- Holds one of the two bearings of a transporter's wheel axle in the side of a welded carriage.
- Datum: wheel's middle plane and axle's centre line.
- Side plate: 8 mm thick, outer face at 50 mm, bored 100 mm, with four tapped M8 holes on a 118 mm circle for M8 × 16 cap screws.
- Bearing: self-aligning, 80 mm outside, 23 mm wide, lying from 44 to 67 mm. The welded frame may come out a few tenths narrow, and the bearing mustn't be squeezed.
- Axle: 40 mm; on driven wheels it runs on outward into a gearbox that begins at 73 mm.
- Radial load: about 2.8 kN.
- It must come off after years in acid mist.
- 160 a year. Radius free around the axle: 90 mm.

Most of the bearing lies outside the thin side plate, so the housing is a flanged cup. Its spigot, 99.92 mm in diameter, enters the plate by 7 mm and centres it. Spigot and 80.02 mm bearing seat are turned in one chucking, so they run true to each other.

The seat ends at 67.4 mm, which gives the outer ring 0.4 mm of float if the frame is narrow. The cover ends at 71 mm, 2 mm short of the gearbox. Its 51 mm opening lets the axle through, so one piece serves driven and idle wheels.

The 140 mm flange leaves 3.5 mm outside the screws' counterbores. Under each head 7.5 mm of steel remains, so an M8 × 16 fills the plate's whole thread. Two more M8 holes are tapped through the 21 mm flange for jacking it off; that takes longer screws than the housing's own. The C45 is zinc plated, but acid eats zinc, so the plating alone won't last for years in the mist. Spigot, bearing seat and jacking threads must be packed with water-resistant grease when the housing is fitted, and the flange's outside painted with epoxy, or rust will lock it in the plate and on the bearing. The screws' threads must stay free of grease, as they get medium-strength thread locker, which also seals them; their sockets are filled with grease once they are tight.

CAD program (build123d, mm):

```python
"""Bearing housing."""

from build123d import *

CLEAR = {6: 6.6, 8: 9, 10: 11, 12: 13.5, 16: 17.5}  # ISO 273 medium
COUNTERBORE = {6: 11, 8: 15}  # DIN 974
LEAD_IN = 1
CARRIAGE_W = 100
BEARING_OD = 80
BEARING_W = 23
BEARING_X = 44
HOUSING_SPIGOT, HOUSING_FACE, HOUSING_PCD, HOUSING_SEAT = 100, 71, 118, 57.5
BEARING_END = BEARING_X + BEARING_W
HOUSING_SHOULDER = BEARING_END + 0.4  # the outer rings float, so that a narrow welded box doesn't squeeze the bearings
HOUSING = [(HOUSING_SPIGOT - 0.08, 43, CARRIAGE_W / 2), (140, CARRIAGE_W / 2, HOUSING_FACE)]
HOUSING_BORE = [(BEARING_OD + 0.02, 43, HOUSING_SHOULDER), (72, HOUSING_SHOULDER, HOUSING_FACE - 2), (51, HOUSING_FACE - 2, HOUSING_FACE)]  # H7
UP = (0, 0, 1)
SIDES = (-1, 1)


def facing(point, way, x_dir=None):
    """A place whose z axis points that way."""
    return Plane(point, x_dir=x_dir, z_dir=way).location


def drill(d, points, way=UP, reach=100):
    """Holes that reach so far to both sides of their points."""
    with Locations(*[facing(point, way) for point in points]):
        Cylinder(d / 2, 2 * reach, mode=Mode.SUBTRACT)


def bolt_circle(pcd, z=0):
    return [Vector(pcd / 2, 0, z).rotate(Axis.Z, angle) for angle in (45, 135, 225, 315)]


def contour(steps, lead=LEAD_IN, bore=False):
    """(radius, z) along a stepped shaft or bore, with a lead-in at the ends and on a shaft's shoulders."""
    points, sign = [], 1 if bore else -1
    for k, (d, start, end) in enumerate(steps):
        opens = k == 0 or (not bore and steps[k - 1][0] < d)
        closes = k == len(steps) - 1 or (not bore and steps[k + 1][0] < d)
        points += [(d / 2 + sign * lead, start), (d / 2, start + lead)] if opens else [(d / 2, start)]
        points += [(d / 2, end - lead), (d / 2 + sign * lead, end)] if closes else [(d / 2, end)]
    return points


def turned_section(steps, bore=None, lead=LEAD_IN):
    inside = contour(bore, lead / 2, bore=True) if bore else [(0, steps[0][1]), (0, steps[-1][2])]
    with BuildSketch(Plane.XZ, mode=Mode.PRIVATE) as section:
        Polygon(*contour(steps, lead), *inside[::-1], align=None)
    return section.sketch


with BuildPart() as housing:
    revolve(turned_section(HOUSING, HOUSING_BORE))
    with Locations(*bolt_circle(HOUSING_PCD, HOUSING_FACE)):
        CounterBoreHole(CLEAR[8] / 2, COUNTERBORE[8] / 2, HOUSING_FACE - HOUSING_SEAT)
    drill(8, [(side * HOUSING_PCD / 2, 0, 0) for side in SIDES])

result = housing.part
```
